A 36 V battery holds two tiers of ten upright cells. Each tier needs a cap at both ends to keep cells, strips and leads apart. One shape should serve all four places, which makes 800 a year.

Datum: centre of a tier, in mm.

- Cells are 18.4 in diameter, at x ±9.5 and y 0, ±19, ±38.
- Welded strips, 0.3 thick, join them. Their openings, 10 mm square, lie at x 0, y ±9.5 and ±28.5. Their solder tabs reach x -21.6.
- The case is x -22.7 to 19 and y ±47.4 inside. Ribs come in to y ±45.6 at x ±4.9, and to x -18.8 at y ±1. Screw posts of radius 2.3 stand at 16.4, ±28.5 and -21.1, ±19, joined to the walls.
- It is 135.2 deep. Cells and strips use 131.2, and a soft gasket presses on top.
- Leads up to 2.6 thick climb behind the cells at y ±9.5 and ±28.5. One joins the tiers in a rear corner.

Tabs of the two tiers must never touch.

Four caps share 135.2 - 131.2 = 4 mm of height, so each floor is 1 thick. It covers the strips and tabs, except the tabs in the rear corners. Where the tiers meet, two floors lie between the covered tabs. The two bare ones there stand 2 apart and are joined by the lead between the tiers, so they are at one voltage; the outer ones face the case's floor and the gasket.

From the floor, posts rise 6. They start as 9.6 squares, which pass the strips' 10 mm openings, and are hollowed to the cells' round sides with 0.05 of play. This holds the cells 0.6 apart. Two more posts stand at the front edge.

The leads pass through four slots, 4 wide, at y ±9.5 and ±28.5. A 1 mm wall round each slot keeps a lead off the neighbouring tabs. Both rear corners beyond y ±38 are cut away for the lead between the tiers.

The outline follows the case, its side ribs and screw posts with 0.2 of play, or 0.15 at the side ribs' flanks, so the cap needs no screws and the gasket's pressure traps it. It is symmetrical about y 0, so turned over it fits the other end. The notch for the rear rib has 0.2 of play too: it is 2.4 wide and reaches x -18.6. At 2 wide and x -18.8, exactly like the rib, a printed cap could jam there. Thin walls and hollowed posts are printed in PA12, an insulator, without a tool.

The model, in CadQuery:

```python
"""Cell holder. A cap for one end of a tier: its floor covers the strips and their tabs, except in the rear corners, and its posts keep the cells 0.6 apart.

The tier's centre lies at x 30.8, y 0 here; z 0 is the floor's outer face, and the posts rise along +z.
"""

import cadquery as cq

BATTERY_X = (6.5, 51.4)
BATTERY_HALF = 49
GROOVE_X = 30.8
GROOVE_W = 7.4
GROOVE_DEEP = 1.8
CELL_D = 18.4
CELL_PITCH = 19
CELL_X, CELL_Y = (GROOVE_X - CELL_PITCH / 2, GROOVE_X + CELL_PITCH / 2), [CELL_PITCH * k for k in range(-2, 3)]
STRIP_W = 9
CASE_WALL = 1.6
HOLDER_T = 1
HOLDER_POSTS = 6
DUCTS, DUCT_X, DUCT_W = [y + CELL_PITCH / 2 for y in CELL_Y[:-1]], 14.6, 4
BATTERY_SCREWS = [(47.2, -28.5), (47.2, 28.5), (9.7, -19), (9.7, 19)]  # x, y
CASE_BOSS_R = 2.3

play = 0.2
depth = CASE_WALL + play
height = HOLDER_T + HOLDER_POSTS
(x0, x1) = BATTERY_X

grooves = (
    cq.Workplane("XY")
    .pushPoints([(GROOVE_X, BATTERY_HALF), (GROOVE_X, -BATTERY_HALF)])
    .rect(GROOVE_W + 1.5 * depth, 2 * (GROOVE_DEEP + depth))
    .extrude(height)
    .edges("|Z")
    .fillet(0.3 + depth)
)

case_room = (
    cq.Workplane("XY")
    .center((x0 + x1) / 2, 0)
    .rect(x1 - x0 - 2 * depth, 2 * (BATTERY_HALF - depth))
    .extrude(height)
    .edges("|Z and >X")
    .fillet(CELL_D / 2 + CASE_WALL - depth)
    .cut(grooves)
)

bosses = (
    cq.Workplane("XY")
    .pushPoints([(x + (2 if x > GROOVE_X else -2), y) for x, y in BATTERY_SCREWS])
    .slot2D(4 + 2 * (CASE_BOSS_R + play), 2 * (CASE_BOSS_R + play))
    .extrude(height)
)
rib = (
    cq.Workplane("XY")
    .center(x0, 0)
    .rect(2 * (CELL_X[0] - CELL_D / 2 - x0 - 0.1 + play), 2 + 2 * play)
    .extrude(height)
)
ducts = (
    cq.Workplane("XY")
    .pushPoints([(0, y) for y in DUCTS])
    .rect(2 * DUCT_X, DUCT_W)
    .extrude(height)
)
corners = (  # the tiers are linked in this corner
    cq.Workplane("XY")
    .pushPoints([(0, BATTERY_HALF), (0, -BATTERY_HALF)])
    .rect(2 * (CELL_X[0] - CELL_D / 2 + 0.3), 2 * (BATTERY_HALF - CELL_Y[-1]))
    .extrude(height)
)
case_room = case_room.cut(bosses).cut(rib).cut(ducts).cut(corners)

side = CELL_PITCH - STRIP_W - 0.4
floor = cq.Workplane("XY").rect(2 * x1, 2 * BATTERY_HALF).extrude(HOLDER_T)
posts = (
    cq.Workplane("XY", origin=(0, 0, HOLDER_T))
    .pushPoints([(GROOVE_X, y) for y in DUCTS] + [(GROOVE_X + CELL_PITCH, y) for y in DUCTS[1:3]])
    .rect(side, side)
    .extrude(HOLDER_POSTS)
    .pushPoints([(0, y) for y in DUCTS])
    .rect(2 * (DUCT_X + HOLDER_T), DUCT_W + 2 * HOLDER_T)
    .extrude(HOLDER_POSTS)
)
cells = (
    cq.Workplane("XY", origin=(0, 0, HOLDER_T))
    .pushPoints([(x, y) for x in CELL_X for y in CELL_Y])
    .circle(CELL_D / 2 + 0.05)
    .extrude(HOLDER_POSTS)
)
holder = case_room.intersect(floor.union(posts.cut(cells)))

result = holder
```
